- Lid of a hand coffee grinder's bean hopper. It keeps beans in while the crank turns above it, and pulls off for filling.
- Datum: the top rim of the hopper, a tube 48.0 mm outside with a 0.4 mm wall.
- Three pips on the tube, 4 mm below the rim, have their tips on a 48.64 mm circle and are there to grip the lid.
- A fixed bearing stands in the centre: 13.5 mm across up to 0.9 mm above the rim, then 12 mm across up to 5.4 mm. The lid must lift off over it.
- The crank's 20 mm hub sweeps 6.0 mm above the rim. The crank is lifted off before the lid.
- Room: 55 mm across; at most 13 mm down the tube, which is the user's grip.
- Must carry the full grinder's 4 N when lifted, yet pull off at 30 N or less. Fingers press on its top.
- Yearly need: 100,000.

Drawn 304 sheet, 0.4 mm thick, gives a thin skirt that can spring over the pips. Its bore is 48.4 mm: 0.2 mm clear of the tube a side, and sprung out 0.12 mm a side by the pips. The skirt reaches 10 mm below the rim, well past them. The resulting pull needs a test.

The inside corner, 1.6 mm in radius, lands on the rim's outer edge and stops the lid.

A flat thin disc would click in and out under a finger, so the crown rises at 3° towards the centre. There a low boss stiffens the sheet round the bearing. Its top is 3.4 mm above the rim, which leaves 2.6 mm under the crank's hub.

The 12.5 mm hole is pierced after the boss is drawn, so drawing cannot stretch it. It clears the bearing by 0.25 mm a side, too little for a bean to pass.

The part in CadQuery (millimetres):

```python
"""Cap. A low boss is drawn in its crown and pierced for the bearing, which stands out of it. With the cap seated, z = 0 lies 0.77 mm below the hopper's rim."""

from math import radians, tan
import cadquery as cq

SHEET = 0.4
BODY_R = 24
EASE = 0.2
BAND_R = BODY_R + EASE + SHEET
CAP_SKIRT, CAP_EDGE, LIP_FOOT_R, LIP_R, LIP_TOP, CAP_HOLE = 9.3, 2, 7.4, 6.6, 4.2, 12.5
CAP_CROWN = 3  # degrees


def profile(*corners):
    """An upright face through corners (r, z) or (r, z, fillet radius)."""
    points = [c[:2] for c in corners]
    sketch = cq.Sketch().polygon(points + points[:1])
    for r, z, radius in (c for c in corners if len(c) == 3):
        corner = cq.selectors.NearestToPointSelector((r, z, 0))
        sketch = sketch.vertices(corner).fillet(radius).reset()
    return cq.Workplane("XZ").placeSketch(sketch)


pierced = True

edge = CAP_EDGE * tan(radians(45 - CAP_CROWN / 2))
foot = edge + (BAND_R - LIP_FOOT_R) * tan(radians(CAP_CROWN))
cap = (
    profile((0, -CAP_SKIRT), (BAND_R, -CAP_SKIRT), (BAND_R, edge, CAP_EDGE), (LIP_FOOT_R, foot, 1.2), (LIP_R, LIP_TOP, 0.8), (0, LIP_TOP))
    .revolve(360, (0, 0, 0), (0, 1, 0))
    .faces("<Z")
    .shell(-SHEET)
)
if pierced:
    cap = cap.copyWorkplane(cq.Workplane("XY")).circle(CAP_HOLE / 2).cutThruAll()

result = cap
```
